This is the floor on which a rail survey trolley carries its equipment. Datum: its centre; x across the track, y along it.

- Frame below: 20 mm tubes centred on y = ±190 and x = ±490, outside size 1,000 x 400. M4 threads at x = 0, ±220, ±440 on the long tubes, and y = ±135 on the short ones. Cross bearers reach x = ±100.
- A pedestal bolts through to the bearers: M8 at (±72, ±171). Its 6 mm dowels, seated in the bearers, pass at (90, 171) and (-90, -171).
- Battery rods, M6: (-350, -156), (-350, 136).
- M4 screws from below, in pairs: (-455 ± 9, -85), (±140, 60), (-340 ± 75, 174), (-386 ± 20, -167), (-310 ± 20, -167).
- Cables with plugs up to 15 mm pass at (±22, -55) and (0, -92).
- 300 N of loose kit on the right; units sit flat anywhere.
- Damp. Ten a year.

A flat sheet is enough, because the frame holds it all round. I laser cut it from 3 mm 5052-H32, which stands damp and stays light, to the frame's 1,000 x 400 mm, and paint it.

The largest open field, on the right, is about 380 x 360 mm. Spread over it, 300 N is 0.0022 MPa, which bends the sheet by about 1 mm at some 10 MPa.

Fourteen M4 screws hold it. Their holes are countersunk from above, so that nothing stands up under the equipment.

The pedestal is placed by dowels in the bearers, and the deck must not fight them. Its dowel holes are therefore 6.6 mm, and its M8 holes 9 mm. The rods get 6.6 mm and the unit screws 4.5 mm. Three 20 mm holes take rubber grommets with a 15 mm bore, which let the plugs through and keep the edge off the cables.

The part in CadQuery (millimetres):

```python
"""Deck."""

import cadquery as cq

SIDES = (-1, 1)
CORNERS = [(sx, sy) for sy in SIDES for sx in SIDES]  # front left, front right, rear left, rear right
CLEAR = {3: 3.4, 4: 4.5, 5: 5.5, 6: 6.6, 8: 9}
SUNK_HEAD = 2.24  # ISO 10642 head, in diameters
TUBE = 20
DECK_T = 3
CHASSIS_Y = 200
DECK_X = 500
DECK_SCREW_X, DECK_SCREW_Y = (-440, -220, 0, 220, 440), (-135, 135)
DECK_PORTS, DECK_GROMMET = ((-22, -55), (22, -55), (0, -92)), (20, 15, 25)  # hole, bore and flange; the units' plugs pass
CHORD_Y, END_X = CHASSIS_Y - TUBE / 2, DECK_X - TUBE / 2
# Units: centre and pitch of the two screws
CONVERTER_19V = ((-455, -85), 18)
DISTRIBUTOR = ((0, 60), 280)
METER = ((-386, -167), 40)
DRIVE_METER = ((-310, -167), 40)
SWITCH_BOX = ((-340, 174), 150)  # its key, selector and two charging sockets face the rear
BATTERY_AT = (-350, -10)
ROD_X = BATTERY_AT[0]
ROD_Y = 146
FOOT_BOLT = (72, 171)
FOOT_DOWEL = (90, 171)


def four(x, y):
    return [(sx * x, sy * y) for sx, sy in CORNERS]


def unit_spots(unit):
    (x, y), pitch = unit
    return [(x + side * pitch / 2, y) for side in SIDES]


DECK_SCREWS = [(x, sy * CHORD_Y) for sy in SIDES for x in DECK_SCREW_X] + [(sx * END_X, y) for sx in SIDES for y in DECK_SCREW_Y]
FOOT_DOWELS = [(side * FOOT_DOWEL[0], side * FOOT_DOWEL[1]) for side in SIDES]
RODS = [(ROD_X, BATTERY_AT[1] + sy * ROD_Y) for sy in SIDES]
DECK_UNIT_SCREWS = unit_spots(CONVERTER_19V) + unit_spots(DISTRIBUTOR) + unit_spots(SWITCH_BOX)
METER_SCREWS = unit_spots(METER) + unit_spots(DRIVE_METER)

deck = (
    cq.Workplane("XY")
    .box(2 * DECK_X, 2 * CHASSIS_Y, DECK_T, centered=(True, True, False))
    .edges("|Z")
    .fillet(3)
    .faces(">Z")
    .workplane(origin=(0, 0, DECK_T))
    .pushPoints(DECK_PORTS)
    .hole(DECK_GROMMET[0])
    .pushPoints(four(*FOOT_BOLT))
    .hole(CLEAR[8])
    .pushPoints(FOOT_DOWELS + RODS)
    .hole(CLEAR[6])
    .pushPoints(DECK_UNIT_SCREWS + METER_SCREWS)
    .hole(CLEAR[4])
    .pushPoints(DECK_SCREWS)
    .cskHole(CLEAR[4], SUNK_HEAD * 4, 90)
)

result = deck
```
